Each driven wheel of a 1.6 kg household robot needs a tyre that runs quietly on hard floors, grips short rugs and pulls the wheel over door sills of 15 mm. It goes on a hub rim of 56 mm diameter that narrows by 1° a side over 15 mm of width, from a flange of 58.4 mm diameter, and that carries six keys, 2.4 mm wide and 0.9 mm high; rolling diameter is 64 mm. The wheel carries up to 9 N and drives with up to 6.3 N, in a bay 21 mm wide and 69 mm long, and 100,000 tyres are used a year.

Grip on a sill and silence on a floor ask for different treads. The tyre has both: a smooth band 2 mm wide runs round the middle at the full 31.5 mm radius, so the wheel always rolls on an unbroken line. On each side stand 30 lugs, 3.6 mm wide and 1.6 mm high, which can hook a sill's edge. The two rows are staggered by half a pitch, so one row's lug faces the other's gap.

The bore is 0.6 mm smaller in radius than the rim, a stretch of about 2 %, and has the same 1° taper. Six grooves take the hub's keys, so the drive force doesn't depend on the stretch alone. Between the lugs 2.5 mm of rubber remains, and 1.2 mm over the grooves.

The stretch swells the outside too. Rubber keeps its volume, so a tyre moulded at 32 mm radius would grow to √(32² + 28² − 27.4²) = 32.5 mm on the rim and roll on a diameter of 65 mm, 1 mm more than the wheel should have. This one is moulded at 31.5 mm, which becomes √(31.5² + 28² − 27.4²) = 32.0 mm on the rim, so it rolls on 64 mm.

It is moulded in TPE. The mould parts on the smooth band, and each row of lugs draws off to its own side.

The part in CadQuery (millimetres):

```python
"""Tyre. Two rows of staggered lugs beside a running band."""

import cadquery as cq

DRAFT = 1.0
RIB_DRAFT = 0.6
TYRE_R = 31.5  # as moulded; on the rim it swells to 32
WHEEL_W = 16
RIM_R = 28
LUGS = 30
RIM_KEYS = 6


def disc(r, z0, z1, draft=RIB_DRAFT):
    """A disc extruded from z0 to z1, narrowing on the way by the draft."""
    return cq.Workplane("XY", origin=(0, 0, z0)).circle(r).extrude(z1 - z0, taper=draft)


def blocks(r0, r1, width, count, phase, z0, z1, draft=RIB_DRAFT):
    """A ring of drafted blocks, each reaching from radius r0 to r1."""
    return (
        cq.Workplane("XY", origin=(0, 0, z0))
        .polarArray((r0 + r1) / 2, 360 * phase / count, 360, count)
        .rect(r1 - r0, width)
        .extrude(z1 - z0, taper=draft)
    )


def rim_keys(height, width):
    return blocks(RIM_R - 1.2, RIM_R + height, width, RIM_KEYS, 0.5, 1, WHEEL_W, DRAFT)


middle, band, base = (1 + WHEEL_W) / 2, 1, TYRE_R - 1.6


def lugs(phase, z0, z1):
    row = blocks(base - 1, TYRE_R + 1, 3.6, LUGS, phase, z0, z1)
    return disc(base, z0, z1).union(row.intersect(disc(TYRE_R, z0, z1)))


tyre = (
    cq.Workplane("XY", origin=(0, 0, middle - band))
    .circle(TYRE_R)
    .extrude(2 * band)
    .union(lugs(0, middle + band, WHEEL_W))
    .union(lugs(0.5, middle - band, 1))
    .cut(disc(RIM_R - 0.6, 1, WHEEL_W, DRAFT).union(rim_keys(0.7, 2.4)))
)

result = tyre
```
